This piece closes the top of the sealed box in a small underwater vehicle for schools, which works 25 m down in pools, lakes and the sea; 150 are needed a year. Measured from the box's centre, the deck is an octagon of 194 x 162 mm with corner facets at x + y = 146 mm; a 3 mm seal cord lies in a groove 12 mm inside the edge, the opening starts 16 mm inside, and 18 M3 inserts sit at x = 0, ±31 and ±62 with y = ±75, at x = ±91 with y = ±16.5, and at x = ±88 with y = ±49.5. Inside the box, the motors' and the battery's leads arch up to 7 mm above the deck, 28 to 70 mm from the centre along x and 6 to 49 mm along y. Water presses on it with 5,300 N inside the seal, trapped gas can lift it with 0.03 MPa, and the vehicle floats with only about 65 g to spare.

The lid must be stiff under 5,300 N yet light, so I mill it from ABS plate and hollow it from below. The sealing side is cut first, then the facets.

The outside rises in facets to a shoulder 19 mm above the deck, with a ridge to 26 mm. Underneath, one lengthwise rib and two cross ribs, all 8 mm wide, divide the hollow into six bays. Their ceilings step up at 5, 9 and 13 mm and follow the facets, which stay about 5 mm thick at least. The bays have 8 mm corners for the cutter, and also make room for the leads.

Gas pressure lifts with about 650 N. The seal, squeezed from 3 to 2.3 mm, adds about 2.5 N per mm of its 550 mm, or some 1,400 N. Together that is about 2,050 N, or 114 N a screw, so M3 is ample. Each head sits in a 7 mm spot face, 5 mm above the deck. A spigot 2 mm deep drops into the opening with 0.2 mm of play and centres the lid. Shallow seams, 0.5 mm deep, cross the top.

The model, in build123d:

```python
"""Lid."""

import math
from build123d import *

OUTLINE, CORNER_R = (97, 81, 146), 8
HALF_L, HALF_W = OUTLINE[:2]
WALL = 16
ROOM_R = 10
LEAD_IN = 0.8
CLEAR3 = 3.4
LID_FACETS = [(3, OUTLINE), (5, (95, 79, 143.2)), (17.8, (67.2, 33.2, 87.7)), (19, (66, 32, 86))]  # rim bevel, facets, shoulder
RIDGE = [(19, 60, 26, -8, -50), (20.5, 59, 24.5, -8, -48), (26, 55, 4, -9, -14)]  # height, stern, half width, where it starts to narrow, nose
RIDGE_TAPER = 0.4
SEAM_W, SEAM_D, SEAM_END, LONG_SEAM_Y, LONG_SEAM_END = 1.2, 0.5, 68, 30, 92  # one seam across, and one along each edge of the shoulder
SIDE_PITCH, END_PITCH, LID_EDGE, SPOT_D, SPOT_Z = 31, 33, 6, 7, 5
SPIGOT_H, SPIGOT_W, SPIGOT_PLAY = 2, 4, 0.2
BAYS = [(5, (72, 52, 106)), (9, (72, 44, 99)), (13, (65, 31, 85))]  # the ceiling steps up under the facets and leaves them about 5 thick at least
RIB_W, RIB_X, BAY_R = 8, 23, 8
BOTH = (1, -1)
QUARTERS = [(1, 1), (-1, 1), (-1, -1), (1, -1)]
LID_SCREWS = [(k * SIDE_PITCH, s * (HALF_W - LID_EDGE)) for s in BOTH for k in range(-2, 3)]
LID_SCREWS += [(s * min(HALF_L - LID_EDGE, round(OUTLINE[2] - LID_EDGE * math.sqrt(2) - abs(y))), y) for s in BOTH for y in (END_PITCH * (k - 1.5) for k in range(4))]
UP = (Align.CENTER, Align.CENTER, Align.MIN)


def octagon(size, inset=0):
    """The corners of an octagon, anticlockwise."""
    x, y, s = size[0] - inset, size[1] - inset, size[2] - inset * math.sqrt(2)
    return [(x, s - x), (s - y, y), (y - s, y), (-x, s - x), (-x, x - s), (y - s, -y), (s - y, -y), (x, x - s)]


def mirrored(half):
    return half + [(x, -y) for x, y in reversed(half)]


def ridge(stern_x, half_w, waist_x, nose_x):
    return mirrored([(stern_x, half_w), (waist_x, half_w), (nose_x, half_w - RIDGE_TAPER * (waist_x - nose_x))])


def rounded(corners, radius):
    with BuildSketch(mode=Mode.PRIVATE) as sketch:
        Polygon(*corners, align=None)
        fillet(sketch.vertices(), radius)
    return sketch.sketch


def lid_profile():
    """The lid's top along its seam, from one side to the other: (y, z)."""
    (z0, low), (z1, high) = LID_FACETS[1:3]
    start = z0 + (z1 - z0) * (low[1] - SEAM_END) / (low[1] - high[1])
    half = [(SEAM_END, start), *[(size[1], z) for z, size in LID_FACETS[2:]], *[(half_w, z) for z, _, half_w, _, _ in RIDGE]]
    return half + [(-y, z) for y, z in reversed(half)]


def long_profile():
    """The lid's top along a lengthwise seam, from stern to bow: (x, z). It runs down a corner facet, then down the end facet."""
    (z0, low), (z1, high) = LID_FACETS[1:3]
    corner = lambda size: size[2] - LONG_SEAM_Y
    hip = (corner(low) - low[0]) / (corner(low) - low[0] + high[0] - corner(high))
    start = (low[0] - LONG_SEAM_END) / (low[0] - high[0])
    half = [*[(low[0] + t * (high[0] - low[0]), z0 + t * (z1 - z0)) for t in (start, hip)], *[(corner(size), z) for z, size in LID_FACETS[2:]]]
    return half + [(-x, z) for x, z in reversed(half)]


def lid_bays(size):
    """The six bays between the ribs under the lid, inside one step of its ceiling."""
    x, y, s = size
    near, far, low = RIB_X - RIB_W / 2, RIB_X + RIB_W / 2, RIB_W / 2
    middle = [(-near, low), (near, low), (near, y), (-near, y)]
    corner = [(far, low), (x, low), (x, s - x), (s - y, y), (far, y)]
    return [[(b * u, b * v) for u, v in middle] for b in BOTH] + [[(a * u, b * v) for u, v in corner][:: a * b] for a, b in QUARTERS]


with BuildPart() as lid:
    with BuildSketch():
        Polygon(*octagon(OUTLINE), align=None)
    extrude(amount=LID_FACETS[0][0])
    for z, size in LID_FACETS:
        with BuildSketch(Plane.XY.offset(z)):
            Polygon(*octagon(size), align=None)
    loft(ruled=True)
    for z, *plan in RIDGE:
        with BuildSketch(Plane.XY.offset(z)):
            Polygon(*ridge(*plan), align=None)
    loft(ruled=True)
    extrude(rounded(octagon(OUTLINE), CORNER_R), amount=RIDGE[-1][0], mode=Mode.INTERSECT)
    with BuildSketch(Plane.YZ):
        Polygon(*[(y, z - SEAM_D) for y, z in lid_profile()], (-SEAM_END, 30), (SEAM_END, 30), align=None)
    extrude(amount=SEAM_W / 2, both=True, mode=Mode.SUBTRACT)
    for s in BOTH:
        with BuildSketch(Plane.XZ.offset(s * LONG_SEAM_Y)):
            Polygon(*[(x, z - SEAM_D) for x, z in long_profile()], (-LONG_SEAM_END, 30), (LONG_SEAM_END, 30), align=None)
        extrude(amount=SEAM_W / 2, both=True, mode=Mode.SUBTRACT)
    # spigot and ribbed underside
    outer, inner = rounded(octagon(OUTLINE, WALL + SPIGOT_PLAY), ROOM_R), rounded(octagon(OUTLINE, WALL + SPIGOT_W), BAY_R)
    extrude(outer - inner, amount=-SPIGOT_H)
    chamfer(lid.faces().sort_by(Axis.Z)[0].outer_wire().edges(), LEAD_IN)
    for z, size in BAYS:
        for bay in lid_bays(size):
            extrude(rounded(bay, BAY_R), amount=z, mode=Mode.SUBTRACT)
    with Locations(*[(x, y, SPOT_Z) for x, y in LID_SCREWS]):
        Cylinder(SPOT_D / 2, 10, align=UP, mode=Mode.SUBTRACT)
        Hole(CLEAR3 / 2, SPOT_Z)

result = lid.part
```
